Behind the mower's edge trimmer we need a guard that stops thrown grass and grit, and holds a knife that trims the nylon line to length. 60,000 a year, outdoors.

Datum: the trimmer's axis, at the flat underside of its motor well, which is about 52 mm across. Heights count down; y runs backward.
- **Motor:** its 17.94 mm pilot sticks out 3 mm; three M3 screws on radius 14, one of them straight ahead, come up from below.
- **Trimmer head:** a hub 21.2 across from 7 down, and 68 in diameter from 14 down. The line turns at 32 down, with a radius of 78, at 7,000 rpm, counter-clockwise from above.
- **Knife:** a 35 x 18 x 0.6 blade, hanging upright with its back at y = 80. Its hole is 13 down and 9.5 from the upper end; an M4 x 12 screw and nut hold it.
- **Mower's skirt:** 42 inboard of the axis.

The line's tip moves at 733 rad/s x 0.078 m = 57 m/s, so what it throws must meet a wall. The guard is a 3 mm plate that runs back under the well to a wall 113 mm long. The wall reaches 36 mm down, 4 mm below the line.

On the outboard side the line runs backward, and grit that leaves it there flies straight back 78 mm from the axis. A wall that only screened the head and ended at 41 would miss it by 37 mm. So the wall runs out to 80 mm outboard of the axis, and the plate widens to 83 to carry it.

The plate has its own 18 mm hole on the motor's pilot. That centres it on the same axis as the line, which matters because the knife's face stands only 1.7 mm outside the line's normal circle. The motor's three screws hold it, so it needs none of its own.

A pad in front of the wall gives the knife a flat seat, at y = 80 where it leaves the plate. Its 0.6 degree draft sets the blade 0.3 mm farther back at the line's height. Three gussets tie wall and plate together outside the head, and end above the line's plane. The third stands 6 mm from the wall's outboard end, which would otherwise hang on the plate alone.

PP-GF30 is stiff, tough enough for grit and does not soak up water. It moulds in a plain two-part tool, with one side pin for the knife's hole.

The part in FreeCAD (millimetres):

```python
"""Line guard. Behind the trimmer head; it carries the knife.

The trimmer's axis is x = y = 0; x runs outboard and y backward. z counts up from the ground: the brief's datum, the well's underside, lies at z = 92.
"""

import math
import FreeCAD as App
import Part
from FreeCAD import Vector

WALL = 3
ROOT_R = 0.8
CUT_Z = 30
LIFT = 60
WELL_Z = 92
TRIMMER_SCREW_R = 14
KNIFE_Y, KNIFE_Z = 80, 79
HEAD_Z = 56
LINE_Z = CUT_Z + LIFT / 2


def lean(degrees):
    return math.tan(math.radians(degrees))


def polar(r, degrees):
    return r * math.cos(math.radians(degrees)), r * math.sin(math.radians(degrees))


def around(r, count, first=0):
    return [polar(r, first + 360 * k / count) for k in range(count)]


def oblong(w, l, z, x=0, y=0):
    corners = [Vector(x + a * w / 2, y + b * l / 2, z) for a, b in ((1, -1), (1, 1), (-1, 1), (-1, -1))]
    return Part.makePolygon(corners + corners[:1])


def outline(corners, z):
    """A closed outline at height z through corners (x, y, radius), counter-clockwise."""
    points, turns = [Vector(x, y, z) for x, y, r in corners], []
    for k, p in enumerate(points):
        a = (p - points[k - 1]).normalize()
        b = (points[(k + 1) % len(points)] - p).normalize()
        r, half = corners[k][2], a.getAngle(b) / 2
        middle = p + (b - a).normalize() * (r / math.cos(half) - r)
        turns.append((p - a * (r * math.tan(half)), middle, p + b * (r * math.tan(half))))
    edges = []
    for turn, following in zip(turns, turns[1:] + turns[:1]):
        edges.append(Part.Arc(*turn).toShape())
        edges.append(Part.LineSegment(turn[-1], following[0]).toShape())
    return Part.Wire(edges)


def peg(at, d, z0, z1):
    """A round of diameter d at z0, carried to z1."""
    return Part.makeCylinder(d / 2, z1 - z0, Vector(at[0], at[1], z0))


def rib(x0, x1, y, t, z0, z1, draft=0.6):
    """A rib along x from x0 to x1, t thick at its root z0; it hangs down to z1."""
    run, h = x1 - x0, z0 - z1
    taper = h * lean(draft)
    wedge = Part.makeWedge(0, 0, 0, taper, taper, run, h, t, t - taper, run - taper)
    wedge.Placement = App.Placement(Vector(x0, y - t / 2, z0), App.Rotation(Vector(1, 0, 0), -90))
    return wedge


def gusset(a, b, t, z0, z1):
    """A rib that stands to z1 at a, and runs out toward b."""
    way = Vector(b[0] - a[0], b[1] - a[1], 0).normalize()
    side, tip = Vector(way.y, -way.x, 0) * 0.5, t - 2 * abs(z1 - z0) * lean(0.6)
    ends = [(Vector(*a, z0), Vector(*b, z0), t), (Vector(*a, z1), Vector(*a, z1) + way * 3, tip)]
    wires = [Part.makePolygon([p + side * w, q + side * w, q - side * w, p - side * w, p + side * w]) for p, q, w in ends]
    return Part.makeLoft(wires, True, True)


def knife_hole(out=10):
    return Part.makeCylinder(2.2, out + 1, Vector(0, KNIFE_Y - 1, KNIFE_Z), Vector(0, 1, 0))


plan, back = [(24, -21, 10), (83, 50, 10), (83, KNIFE_Y + 5, 2), (-36, KNIFE_Y + 5, 3), (-24, -21, 10)], KNIFE_Y + 2
root = WELL_Z - WALL


def inside_edge(edge):
    """The roots of the gussets and of the rib's front, and the corners between them."""
    at = edge.CenterOfMass
    if not (-32.5 < at.x < 79.5 and 41 < at.y < back + 0.5 and LINE_Z + 10 < at.z < root + 0.01):
        return False
    return at.z > root - 0.01 or at.y > back - 0.5


plate = Part.Face(outline(plan, root)).extrude(Vector(0, 0, WALL))
ribs = [rib(-33, 80, back + 1.4, 3.2, root, HEAD_Z)]  # outboard it ends past the line's circle, where grit flies straight back
ribs += [gusset((x, back + 1), (foot, 40), 2.4, root, LINE_Z + 9) for x, foot in ((-30, -21.6), (38, 27.4), (74, 66))]
guard = plate.fuse(ribs).removeSplitter()
guard = guard.makeFillet(ROOT_R, [e for e in guard.Edges if inside_edge(e)])

taper = 2 * (root - (KNIFE_Z - 6)) * lean(0.6)
boss = Part.makeLoft([oblong(9, 3, root, y=KNIFE_Y + 1.5), oblong(9 - taper, 3 - taper, KNIFE_Z - 6, y=KNIFE_Y + 1.5)], True, True)
guard = guard.fuse(boss).removeSplitter()

holes = [peg((0, 0), 18, root, WELL_Z), *[peg(at, 3.4, root, WELL_Z) for at in around(TRIMMER_SCREW_R, 3, 30)], knife_hole()]
result = guard.cut(holes)
Part.show(result)
```
